- Absorbs noise inside the round housing of a 550 W vacuum blower.
- Datum: the housing's inner floor, on its axis. z points up.
- Housing: bore 102 mm at the floor, widening to 107 mm at z = 147 mm, where a step carries the blower's foam mount.
- Blower motor: 76 mm across. It hangs on the same axis, down to z = 84 mm.
- Floor: an exhaust hole of 56 mm in the middle, and four screw heads 11 mm across, centred 36 mm from the axis.
- Flow: 33 litres a second of warm, filtered air, which leaves the motor's lower end and goes out through the floor.
- It goes in from above, before the blower, and must not work loose.
- 1,500 a year.

Sound has to enter the material to be absorbed, so this is open-cell foam. A closed-cell grade would reflect most of it.

The part is a strip of 7 mm self-adhesive foam sheet, 142 mm high and cut to a slight arc: 320 mm long at the foot and 336 mm at the top. It is drawn as it lies in the housing, where its outside widens with the wall from 102 mm at the floor to 106.8 mm at its top. A plain tube of 102 mm would stand 2.4 mm off the wall there, and adhesive would grip it only near the floor, which is too little to keep it from working loose. Pressed on the wall, the strip sticks all over, and the room inside it only grows toward the top.

The bore is 88 mm at the foot. The screw heads reach 41.5 mm from the axis, which leaves 2.5 mm to the foam. Round the motor at least 7.4 mm stays free, and the exhaust hole is open. The wall is then 7 mm thick, which is thin for low notes. How much it gains is to be tested.

At 142 mm high it stops 5 mm below the step, so it can't lift the blower's mount. The strip is stamped from sheet with a knife die, and no mould is needed.

CAD program (build123d, mm):

```python
"""Sound lining."""

from build123d import *

WALL = 3
BASE_TOP = 183  # top of skirts and bumper, underside of the chassis
CHASSIS_T = 4
CHASSIS_TOP = BASE_TOP + CHASSIS_T
SHELF_T = 6
SHELF_TOP = 410
SHELF_BOTTOM = SHELF_TOP - SHELF_T
FOAM_GAP = 3.5
BLOWER_FAN = (130, 53)
BLOWER_Z = SHELF_BOTTOM - 2 * FOAM_GAP - BLOWER_FAN[1]
ON_FLOOR = (Align.CENTER, Align.CENTER, Align.MIN)
CUT = Mode.SUBTRACT


BOX_STEP = BLOWER_Z - 2 * FOAM_GAP - CHASSIS_TOP
LINING = (102, 88, BOX_STEP - 8)  # both diameters are at its foot
LINING_FLARE = 2.5 / (BOX_STEP - WALL)  # the housing's radius grows by 2.5 from its floor to its step


def make_sound_lining():
    """A strip of foam sheet, drawn as it lies on the housing's wall."""
    outside, inside, length = LINING
    more = length * LINING_FLARE
    with BuildPart() as lining:
        for d, mode in ((outside, Mode.ADD), (inside, CUT)):
            Cone(d / 2, d / 2 + more, length, align=ON_FLOOR, mode=mode)
    return lining.part


result = make_sound_lining()
```
